Rain must stay out of a household socket while its lid is shut. You design the seal, which also forms the outer part of the plug's well. It must not come loose or get lost. Datum is the front of the socket's flange, on the well's axis.

- Socket, of PA6: a rigid wall, 39 mm inside and 43.2 outside, ends at +1.8; carry the 39 mm well on to +8. Two guides, left and right in the well, also end at +1.8 and are to be covered; they reach in to 16.9 mm from the axis, and each has a notch 5.5 mm wide in its middle. The flange is 3 mm thick and may be grooved, except at the top, where a hinge block stands 24.2 mm from the axis.
- Earth contacts, top and bottom, in 6.2 mm wide grooves: they spread to radius 20.6 at +1.8 and 21 at +6.5.
- Four flange screws on a 38 mm square, heads 6.5 mm, driven from the front.
- Shut lid: flat seat at +14.05, between a ring of radius 19 and a rim of radius 22.6. Its spring gives 50 N mm about a hinge 30.7 mm above the axis.

Outdoors, -25 to +40 °C. 100,000 a year.

A loose ring could be lost, so this one is TPE, injection-moulded straight onto the socket. Three keys, each a 60 degree arc 1.5 mm deep, keep it from shifting on the flange. The top has none, because the hinge block is rooted there. The keys narrow with depth, from 1.1 to 0.95 mm, so they don't keep it from being pulled off. Only the bond does, and the TPE must be a grade made to bond to PA6; an ordinary one would peel off.

The spring presses the lid on with only 50 / 30.7 = 1.6 N, so the seal has to yield easily. From +1.8 to +6.5 the wall is about 3 mm thick, and up to +8 it guides the plug. From there rises a lip 1.6 to 1.8 mm thick, and on it a blade 0.4 mm thick and 1.5 mm long, which leans outward at 45 degrees. The blade's edge is at +14.2, which gives 0.15 mm of overlap with the lid's seat, and the small force falls on a narrow line. The blade stands on the inner side of the lip; from the outer side it would reach the lid's rim. Between radius 19.8 and 21.6 the lip clears the lid's ring and rim by about 1 mm each.

A lip without the blade is too stiff. If it is 130 mm round, 1.7 mm thick and 6.2 mm high, in a soft TPE of 2.5 MPa, 1.6 N squeezes it by 1.6 x 6.2 / (130 x 1.7 x 2.5) = 0.02 mm, not 0.15. The lid then rests on it near the hinge and stands off at the bottom, where water can get in. The blade bends instead. At 45 degrees, 0.15 mm takes 2 x 0.15 x 2.5 x 130 x 0.4³ / (4 x 1.5³) = 0.5 N, or 0.9 N at a friction of 0.5, so the spring brings the lid down on it all round. Without friction the full 1.6 N presses it down by about 0.5 mm on average, and it has 1 mm to go.

The blade overhangs, so the mould first draws back the steel above it; the blade then folds inward, out of the steel below. The top of the lip is bevelled under it, which keeps that steel from ending in a thin edge.

Two slots, 6.3 mm wide, let the earth contacts spread. Four hollows in the outside, about 4 mm wide and 0.5 mm deep, make room for the screwdriver: they leave a circle of 8.8 mm free round each screw.

The model, in CadQuery:

```python
"""Collar."""

import cadquery as cq

FLANGE = 50
SCREW_SQUARE = 38
WELL_R, WELL_DEPTH, WELL_FLOOR = 19.5, 17.5, -9.5
GUIDE_X, GUIDE_NOTCH, GUIDE_TOP = 16.9, 5.5, 2.6
WELL_RIM = WELL_FLOOR + WELL_DEPTH
CUP_R = 21.6
WALL_TOP = 1.8
ROOT_DEEP = 1.5
COLLAR_R, COLLAR_STEP, LIP_R, LIP_IN, LIP_TOP = 23, 6.5, 21.6, 19.8, 14.2
BLADE_T, BLADE_L = 0.4, 1.5  # it leans outward at 45 degrees and bends under the lid
BLADE_SIDE, BLADE_RISE = BLADE_T / 2 ** 0.5, BLADE_L / 2 ** 0.5
BLADE_FOOT = LIP_TOP - BLADE_RISE - BLADE_SIDE
BOW_SLOT = 6.2
BOW_ROOM = (19.7, 20.6, 21)


def mirrored(half):
    """A symmetric line from its right half."""
    return [(-u, v) for u, v in reversed(half)] + list(half)


def turned(*profile, start=0, arc=360):
    """A profile of (r, z) revolved about z."""
    return (
        cq.Workplane("XZ")
        .polyline(profile)
        .close()
        .revolve(arc, (0, 0, 0), (0, 1, 0))
        .rotate((0, 0, 0), (0, 0, 1), start)
    )


def screw_places():
    return cq.Workplane("XY").rarray(SCREW_SQUARE, SCREW_SQUARE, 2, 2)


def collar_roots():
    """Three arcs by which the collar is keyed into the flange, clear of the hinge block's root."""
    return [turned((CUP_R, 0), (CUP_R + 1.1, 0), (CUP_R + 1, -ROOT_DEEP), (CUP_R + 0.05, -ROOT_DEEP), start=turn - 30, arc=60) for turn in (0, 180, 270)]


section = (
    cq.Sketch()
    .polygon([
        (CUP_R, 0), (COLLAR_R, 0), (COLLAR_R - 0.5, COLLAR_STEP), (LIP_R, WELL_RIM), (LIP_R - 0.1, BLADE_FOOT - 1.3),
        (LIP_IN + 0.1 + BLADE_SIDE, BLADE_FOOT), (LIP_IN + 0.1 + BLADE_SIDE + BLADE_RISE, BLADE_FOOT + BLADE_RISE),
        (LIP_IN + 0.1 + BLADE_RISE, LIP_TOP), (LIP_IN + 0.1, LIP_TOP - BLADE_RISE), (LIP_IN, WELL_RIM),
        (WELL_R + 0.12, WELL_RIM), (WELL_R + 0.05, WALL_TOP), (CUP_R, WALL_TOP), (CUP_R, 0),
    ])
    .vertices(cq.selectors.BoxSelector((LIP_R - 0.05, COLLAR_STEP - 0.1, -1), (COLLAR_R, WELL_RIM + 0.1, 1)))
    .fillet(2)
    .reset()
)
collar = cq.Workplane("XZ").placeSketch(section).revolve(360, (0, 0, 0), (0, 1, 0))
for root in collar_roots():
    collar = collar.union(root)

# it covers the tops of the guides
guide_cover = (
    cq.Sketch()
    .circle(WELL_R + 1)
    .rect(2 * GUIDE_X + 0.1, FLANGE, mode="s")
    .rect(FLANGE, GUIDE_NOTCH + 0.1, mode="s")
)
collar = collar.union(
    cq.Workplane("XY").workplane(offset=WALL_TOP).placeSketch(guide_cover).extrude(GUIDE_TOP - WALL_TOP)
)

# room for the earth contacts to spread
collar = collar.cut(
    cq.Workplane("YZ")
    .polyline(mirrored([(BOW_ROOM[1], WALL_TOP), (BOW_ROOM[2], COLLAR_STEP), (WELL_R, WELL_RIM + 0.4)]))
    .close()
    .extrude(BOW_SLOT / 2 + 0.05, both=True)
)

# room for the screwdriver
collar = collar.cut(screw_places().eachpoint(cq.Solid.makeCone(4.4, 4.6, LIP_TOP)))

result = collar
```
